Clerks pull a robot's dust drawer out by this part, and it surrounds the drawer's lock.

It sits in a recess of the drawer front. Datum: the middle of the recess's flat floor; z up, depth outward.
- Recess: 94 mm wide, 68 mm high.
- The drawer's skin is a cylinder of 190 mm radius about an upright axis 172 mm behind the floor. The part may not stand out beyond it.
- Lock: axis at z 9. Its 19 mm barrel passes through the floor, and a ring nut tightens it from behind. Its bezel, 30 mm across and 4 mm thick, needs a seat 11.5 mm out from the floor.
- Fingers come from below and pull straight out, with up to 60 N; above that the robot rolls along.
- Handled daily, wiped with household cleaner. 1,000 a year.

The lock's own nut can clamp the part, so it needs no screws. I mould it in PC-ABS, which is tough enough for a daily pull.

It is a hood, 86 x 46 mm, with 2.5 mm walls, open at the back and underneath. Its face follows a radius of 188.5 mm, 1.5 mm inside the drawer's skin. It sits high in the recess and leaves about 18 mm below for fingers, which hook up behind the face into a space 14 mm deep at the middle. There the lock's tube stops them 8 mm above the face's lower edge; on each side of the tube one finger reaches up further, in a space 23 mm wide and 10 to 13 mm deep.

The lock stands in a stepped tube. A 31 mm bore sinks the bezel to its seat, and a 19.7 mm bore guides the barrel. The tube runs down to the recess floor, so the nut squeezes a solid column and not the hood's thin face.

Only that clamping keeps the hood level, so the nut must be tight. In the open underside the two mould halves meet face to face, and no slide is needed.

Both corners of the face's lower edge are rounded to 1 mm, and the outer rounding runs on round the whole face. A square edge would press into the fingers with up to 60 N, and the mould's parting line, with any flash, would run along its inner corner, just where they pull. The roundings leave a flat 0.5 mm wide on the underside, and the parting line runs there.

The model, in CadQuery:

```python
"""Grip. The origin lies on the axis of the drawer's skin, 172 mm behind the recess floor and 249 mm below its middle; z is up, and outward is -y."""

import cadquery as cq

THIN = 2.5
DRAFT = 1
BASE_R = 190
SHELL_TOP = 306
POCKET_FLOOR = 172
GRIP, GRIP_Z, GRIP_R = (86, 46), 256, 188.5
EDGE_R = 1  # both corners of the face's lower edge, where fingers pull
LOCK_Z = 258
LOCK_D = 30
LOCK_BARREL = 19
LOCK_SEAT = 183.5


def rod(d, z0, z1):
    """Round boss on the lock's axis, of diameter d at z0; it narrows toward z1."""
    return (
        cq.Workplane("XZ", origin=(0, -z0, LOCK_Z))
        .circle(d / 2)
        .extrude(z1 - z0, taper=DRAFT)
    )


def slab(w, h, r, z):
    """Pad of w by h at the pocket floor with corner radius r; it narrows outward."""
    return (
        cq.Workplane("XZ", origin=(0, -POCKET_FLOOR, z))
        .placeSketch(cq.Sketch().rect(w, h).vertices().fillet(r))
        .extrude(BASE_R - POCKET_FLOOR, taper=DRAFT)
    )


w, h = GRIP
block = slab(w, h, 5.5, GRIP_Z)
room = slab(w - 2 * THIN, h + 5, 3, GRIP_Z - 5)

# it closes the room in front; only its lower edge stays free of the walls
face = (
    block.cut(cq.Workplane("XY").circle(GRIP_R - THIN).extrude(SHELL_TOP))
    .faces("%CYLINDER")
    .faces("<Y")
    .edges()
    .fillet(EDGE_R)
    .intersect(room)
)

grip = (
    block.cut(room)
    .union(face)
    .union(rod(LOCK_D + 4, BASE_R, LOCK_SEAT - THIN))
    .union(rod(LOCK_BARREL + 6, LOCK_SEAT - THIN, POCKET_FLOOR))
    .intersect(cq.Workplane("XY").circle(GRIP_R).extrude(SHELL_TOP))
    .faces("%CYLINDER")
    .faces("<Y")
    .edges()
    .fillet(EDGE_R)
    .cut(rod(LOCK_D + 1, BASE_R, LOCK_SEAT))
    .cut(rod(LOCK_BARREL + 0.7, LOCK_SEAT, POCKET_FLOOR))
)

result = grip
```
